A robot must turn 180° both ways on its base and still end against something solid, so the stop itself tips aside on a 12 mm pin. It stands in a pocket 22 mm wide and 106 long, whose floor is 17 mm below the pin; rubber tubes of 24 mm on 16 mm pins lie 37.9 mm to each side and 11.2 mm above it. A dog on the turning part, 20 mm wide, comes round with its tip 46 mm above the pin, under a shelf at 72 mm, and may bring 208 J; the dog yields at about 100 kN, and this part has to give first and be quick to change (400 a year, indoors).

The part that gives should be cheap and soft, so I cut it by laser from 20 mm S235 plate and only drill and ream the pivot, to 12.05 mm. In the 22 mm pocket that leaves 2 mm for a spring washer, which keeps the stop where it was left.

It reaches 68 mm above the pin, under the shelf at 72. Tipped 33° onto a pad, its lowest end corner is still 50 mm up. The dog's tip is at 46, so when it comes from the other side its flank catches that corner and pushes the stop back.

The width tapers from 30 mm at the pivot to 24 at the tip. Over the pad it is 27.4 mm, which bends fully at 20 × 27.4² / 4 × 225 = 0.84 kN m, since S235 this thick yields at 225 MPa. I estimate that as 43 kN at the dog, well under its yield, still to be tested. The round root clears the pocket's floor by 2 mm.

The part in FreeCAD (millimetres):

```python
"""Swing stop. Stands in the base's pocket and tips over to either side, so that J1 reaches 180 degrees both ways.
Tipped, its whole end face stays above the dog's underside, so when the dog comes round from the other side, its flank catches the end's lower corner and pushes the stop back.
It is what gives in an overrun: it bends over its pad pin at about 43 kN and takes up the 208 J in 5 mm, with the dog at under half its yield. Its pivot is drawn to change it.
Here it lies flat: the pivot's axis is z, and y points up the stop from it."""

import FreeCAD as App
import Part
from FreeCAD import Vector

STOP_T = 20
STOP_REACH = 68
STOP_W, STOP_TIP_R = (30, 24), 5  # across its pivot and its tip
STOP_PIN = 12

root, tip = (w / 2 for w in STOP_W)

# The sides lean inwards from the ends of the pivot's diameter, so they leave the round end a little above it
t = 2 * root * (root - tip) / ((root - tip) ** 2 + STOP_REACH ** 2)
x, y = root - (root - tip) * t, STOP_REACH * t
round_end = Part.Arc(Vector(-x, y, 0), Vector(0, -root, 0), Vector(x, y, 0)).toShape()
sides = Part.makePolygon([Vector(x, y, 0), Vector(tip, STOP_REACH, 0), Vector(-tip, STOP_REACH, 0), Vector(-x, y, 0)])
stop = Part.Face(Part.Wire([round_end] + sides.Edges)).extrude(Vector(0, 0, STOP_T))

# The tip's two upright corners
corners = [e for e in stop.Edges
           if e.CenterOfMass.y > STOP_REACH - 0.01 and abs(e.CenterOfMass.z - STOP_T / 2) < 0.01]
stop = stop.makeFillet(STOP_TIP_R, corners)

# The reamed pivot hole, chamfered at the top
r = (STOP_PIN + 0.05) / 2
stop = stop.cut(Part.makeCylinder(r, STOP_T))
stop = stop.cut(Part.makeCone(r, r + 0.3, 0.3, Vector(0, 0, STOP_T - 0.3)))

result = stop
Part.show(result)
```
